Input pinion for a planetary servo gearhead: 6,000 rpm at most, 0.95 N m at peak, both directions, greased for life.

It is carried by a hollow steel shaft, whose front face is the datum. That shaft has a 6.00 mm bore, 10.5 mm deep, in a 12 mm nose, with a 2 mm cross hole 2.8 mm behind the datum.

The pinion drives three planets of 63 teeth, 20° spur, module 0.4, centred 16.2 mm off the axis. Their teeth reach from 1.1 to 9.1 mm ahead of the datum. The end of another rotating part stands 9.7 mm ahead; it floats endwise and may come to rest against this one.

Our shop can harden gears but cannot grind or hone their flanks afterwards. We need 3,000 a year.

The centre distance fixes the tooth count: 2 x 16.2 / 0.4 − 63 = 18. With three planets sharing, each mesh carries 0.95 / 0.0036 / 3 = 88 N. Over the 8 mm face that is 88 / (8 x 0.4 x 0.3), about 92 MPa at the tooth root.

Such small teeth meet every planet in turn at high speed, so wear matters more than strength. 16MnCr5 is hobbed and case-hardened, then barrel finished in place of flank grinding.

The toothed part is 9.3 mm long. It covers the planets' whole width and leaves the part ahead 0.4 mm to float before they touch.

The shank is ground to 6.02 mm for a press fit and is 8 mm long. It is smaller than the 6.2 mm root diameter, so the hob runs out freely over it. A 2 mm cross hole takes a pin that keeps the pinion from creeping in its bore.

CAD program (build123d, mm):

```python
"""First sun."""

import math
from build123d import *

LEAD_IN = 0.3
PRESS = 0.02  # interference of a press fit, on diameter
MODULE, PRESSURE_ANGLE = 0.4, 20
SUN1_TEETH = 18
RING_L = 30
SUN1_W, SUN1_SHANK, SUN1_SHANK_L, SUN1_PIN, SUN1_PIN_AT = 9.3, 6, 8, 2, 2.8


def polar(radius, angle):
    return radius * math.cos(math.radians(angle)), radius * math.sin(math.radians(angle))


def chamfered(corners):
    """(diameter, z) points of a turned outline; a third number chamfers that corner."""
    points = []
    for k, (d, z, *size) in enumerate(corners):
        if not size:
            points.append((d, z))
            continue
        for other in (corners[k - 1], corners[(k + 1) % len(corners)]):
            share = size[0] / math.hypot((other[0] - d) / 2, other[1] - z)
            points.append((d + (other[0] - d) * share, z + (other[1] - z) * share))
    return points


def half_section(corners):
    """The sketch that is revolved about z."""
    with BuildSketch(Plane.XZ) as sketch:
        with BuildLine():
            Polyline([(d / 2, z) for d, z in chamfered(corners)], close=True)
        make_face()
    return sketch.sketch


def gear_diameters(teeth):
    """Tip and root of a 20 degree full-depth spur gear."""
    return MODULE * (teeth + 2), MODULE * (teeth - 2.5)


def flank(teeth, low, high, thinner, count):
    """(radius, angle from the tooth's middle) along an involute flank."""
    pitch, pressure = MODULE * teeth / 2, math.radians(PRESSURE_ANGLE)
    base = pitch * math.cos(pressure)
    first, last = (math.sqrt(max((r / base) ** 2 - 1, 0)) for r in (low, high))
    half = (math.pi * MODULE / 2 - thinner) / (2 * pitch) + math.tan(pressure) - pressure
    rolls = [first + (last - first) * k / (count - 1) for k in range(count)]
    return [(base * math.hypot(1, t), math.degrees(half - t + math.atan(t))) for t in rolls]


def gear_outline(teeth, root, tip, thinner=0.0, turn=0.0):
    """Involute teeth between two diameters, with a tooth on +x, or turned from there."""
    side = flank(teeth, root / 2, tip / 2, thinner, 5 if teeth < 40 else 3)
    step, edges = 360 / teeth, []
    for k in range(teeth):
        middle = turn + k * step
        up, down = [polar(r, middle - a) for r, a in side], [polar(r, middle + a) for r, a in side[::-1]]
        feet = [polar(root / 2, middle + a) for a in (-side[0][1], side[0][1], step - side[0][1])]
        for points in (up, down):
            edges += [Edge.make_three_point_arc(*points[i:i + 3]) for i in range(0, len(points) - 1, 2)]
        edges += [Edge.make_line(a, b) for a, b in ((feet[0], up[0]), (up[-1], down[0]), (down[-1], feet[1]), (feet[1], feet[2])) if math.dist(a, b) > 1e-6]
    return Face(Wire(edges))


def spur_teeth(teeth, thinner=0.0):
    """Cuts the tooth gaps out of the turned blank."""
    tip, root = gear_diameters(teeth)
    extrude(gear_outline(teeth, root, tip + 0.1, thinner), RING_L, both=True, mode=Mode.INTERSECT)


SUN1_TIP = gear_diameters(SUN1_TEETH)[0]
SUN1_OUTSIDE = [(SUN1_TIP, -SUN1_W, LEAD_IN), (SUN1_TIP, 0, 0.2), (SUN1_SHANK + PRESS, 0), (SUN1_SHANK + PRESS, SUN1_SHANK_L, LEAD_IN)]

with BuildPart() as sun:
    revolve(half_section([(0, -SUN1_W), *SUN1_OUTSIDE, (0, SUN1_SHANK_L)]), Axis.Z)
    spur_teeth(SUN1_TEETH)
    with Locations(Pos(0, 0, SUN1_PIN_AT) * Rot(90, 0, 0)):
        Hole(SUN1_PIN / 2, SUN1_SHANK)

result = sun.part
```
